Four thin PTFE-covered wires leave a metal tube at the output of a robot's wrist joint and bend off into the next link. As the joint turns, up to 360° each way, they twist between this exit and a bush inside the joint. The finest supply wire bears 3,950° of twist a metre.

The tube is 10 mm inside and 12 mm outside at its end, with a small chamfer. The bush holds the wires 82.8 mm inside that end. Beyond the tube lies open room, 38 mm across. In one of the three joints a circuit board lies across it, 21.9 mm beyond the tube.

Design the piece that guides the wires out. It must not wear their cover, must stay in place without tools, and must let crimped contacts through. We use 18,000 a year.

The twist sets the length. One turn at 3,950° a metre needs 360 / 3,950 = 91 mm, and the tube gives only 82.8 mm. The funnel therefore reaches 9.5 mm beyond the tube, which makes 92.3 mm. That is a thin margin, so the wires need a life test.

Acetal is slippery and leaves the wires' cover alone. Injection moulding suits a small round part in this number.

The mouth is rounded by 2 mm where the wires bend off. The bore is 7.8 mm at its narrowest and opens slightly toward both ends, so that two core pins can pull out of it.

A 10.16 mm seat, 2.9 mm long, presses into the 10 mm tube. A tapered lead of 1 mm starts it by hand. The 13 mm collar stops against the tube's end and covers its edge.

The part in CadQuery (millimetres):

```python
"""Wrist wire funnel. The tube's end lies at z = -50.5, and the mouth points to -z."""

import math
import cadquery as cq

LEAD_IN = 0.4
# output flange, cable tube
floor, funnel_end, tube_bore = -50.5, -60, 5
FUNNEL_WALL, FUNNEL_GRIP, FUNNEL_LEAD, FUNNEL_PRESS, FUNNEL_DRAFT = 1.1, 2.9, 1, 0.08, 0.6  # the funnel keeps the wires on the axis beyond the cable tube, and off its edge


def slope(degrees):
    return math.tan(math.radians(degrees))


def funnel_section():
    """Its straight seat is pressed into the cable tube's output end up to the shoulder. Its mouth is rounded where the wires bend off."""
    bore, seat, grip, lean = tube_bore - FUNNEL_WALL, tube_bore + FUNNEL_PRESS, floor + FUNNEL_GRIP, (floor - funnel_end) * slope(FUNNEL_DRAFT)
    nose, top = tube_bore + FUNNEL_WALL + LEAD_IN, grip + FUNNEL_LEAD
    points = [
        (bore, floor), (bore + lean, funnel_end), (nose - lean, funnel_end), (nose, floor), (seat, floor), (seat, grip),
        (tube_bore - 0.2, top), (bore + lean, top), (bore, floor),
    ]
    return (
        cq.Sketch()
        .polygon(points)
        .vertices(cq.selectors.NearestToPointSelector((bore + lean, funnel_end, 0)))
        .fillet(2)
        .reset()
        .vertices(cq.selectors.NearestToPointSelector((bore + lean, top, 0)))
        .fillet(0.5)
        .reset()
    )


result = cq.Workplane("XZ").placeSketch(funnel_section()).revolve(360, (0, 0, 0), (0, 1, 0))
```
